Please design the bearing that lets a cylinder rod slide but not turn. It serves 600 cylinders a year.

The rod is polished stainless hexagon, 8.95 ±0.003 mm across flats and 10 mm over its trimmed corners. It moves 25 mm at up to 0.5 m/s, with 0.2 N m of torque and about 8 N of side load. It may turn 1 degree either way at most.

Take the rear face of the front plate as datum. In front of it the plate has a hexagonal seat, 18 ±0.01 mm across flats and 3 mm deep, with 3.5 mm corner radii. Behind it a cover has a 14.5 mm bore, whose mouth is flared for the first 1.2 mm. The guide must centre plate and cover on each other. It must also back a rubber rod seal whose heel lies 6 mm behind the datum, at 1.0 MPa, with no gap above 0.25 mm round the centred rod. The bearing is greased at assembly and at seal changes only.

At this number a sintering tool would not pay, so the guide is turned from solid phosphor bronze, milled round its flange and broached. Solid bronze stores no oil. A groove 2 mm wide and 11 mm across, halfway along the hole, holds grease instead.

The hole is 9 ±0.005 mm across flats. The flange, 18.03 ±0.01 mm, presses into its seat by 0.01 to 0.05 mm. I expect that to close the hole's front by about half as much, so the press stays light. The play there is then 0.053 mm at most, which is 0.7 degrees of roll each way. The flange's 4 mm corners clear those of the seat, and at 2.8 mm thick it stays 0.2 mm below the plate's face.

The 14.46 mm barrel has 0.04 mm of play in the cover and centres the plate on it. The total length of 9 mm brings the rear face to the seal. The edge there is broken by only 0.2 mm, which keeps the gap behind the seal under 0.23 mm.

The part in build123d (millimetres):

```python
"""Guide. The face that backs the rod seal is at z = 0."""

from build123d import *

EDGE_BREAK = 0.2
LEAD_IN = 0.3
GLAND_D = 14.5
SEAT_FLATS, SEAT_CORNER, SEAT_DEPTH = 18, 3.5, 3  # hexagonal seat of the guide's flange
GUIDE_D, GUIDE_LENGTH, GUIDE_FLATS = GLAND_D - 0.04, 9, 9
FLANGE_FLATS, FLANGE_CORNER, FLANGE = SEAT_FLATS + 0.03, SEAT_CORNER + 0.5, SEAT_DEPTH - 0.2  # a light press, since it closes the hole
GUIDE_MOUTH = GUIDE_FLATS + 2 * EDGE_BREAK  # leaves a gap under 0.25 all round behind the rod seal
GREASE_D, GREASE_WIDTH = 11, 2  # groove in the middle of its length
UP = (Align.CENTER, Align.CENTER, Align.MIN)


def hexagon(flats, z=0, corners=None):
    """A hexagon with a flat toward +X; `corners` trims it to that diameter."""
    with BuildSketch(Plane.XY.offset(z)) as section:
        RegularPolygon(flats / 2, 6, major_radius=False, rotation=30)
        if corners:
            Circle(corners / 2, mode=Mode.INTERSECT)
    return section.sketch


def rounded_hexagon(flats, corner, z=0):
    with BuildSketch(Plane.XY.offset(z)) as section:
        add(hexagon(flats))
        fillet(section.vertices(), corner)
    return section.sketch


def circles(part, d, z=None):
    """The circular edges of that diameter, at height z or at any."""
    return part.edges().filter_by(GeomType.CIRCLE).filter_by(lambda e: abs(e.radius - d / 2) < 1e-4 and (z is None or abs(e.arc_center.Z - z) < 1e-4))


with BuildPart() as guide:
    Cylinder(GUIDE_D / 2, GUIDE_LENGTH, align=UP)
    extrude(rounded_hexagon(FLANGE_FLATS, FLANGE_CORNER, GUIDE_LENGTH), -FLANGE)
    chamfer(guide.faces().sort_by(Axis.Z)[-1].edges() + circles(guide, GUIDE_D, 0), LEAD_IN)
    extrude(hexagon(GUIDE_FLATS), GUIDE_LENGTH, mode=Mode.SUBTRACT)
    Cone(GUIDE_MOUTH / 2, 0, GUIDE_MOUTH / 2, align=UP, mode=Mode.SUBTRACT)
    with Locations((0, 0, GUIDE_LENGTH / 2)):
        Cylinder(GREASE_D / 2, GREASE_WIDTH, mode=Mode.SUBTRACT)

result = guide.part
```
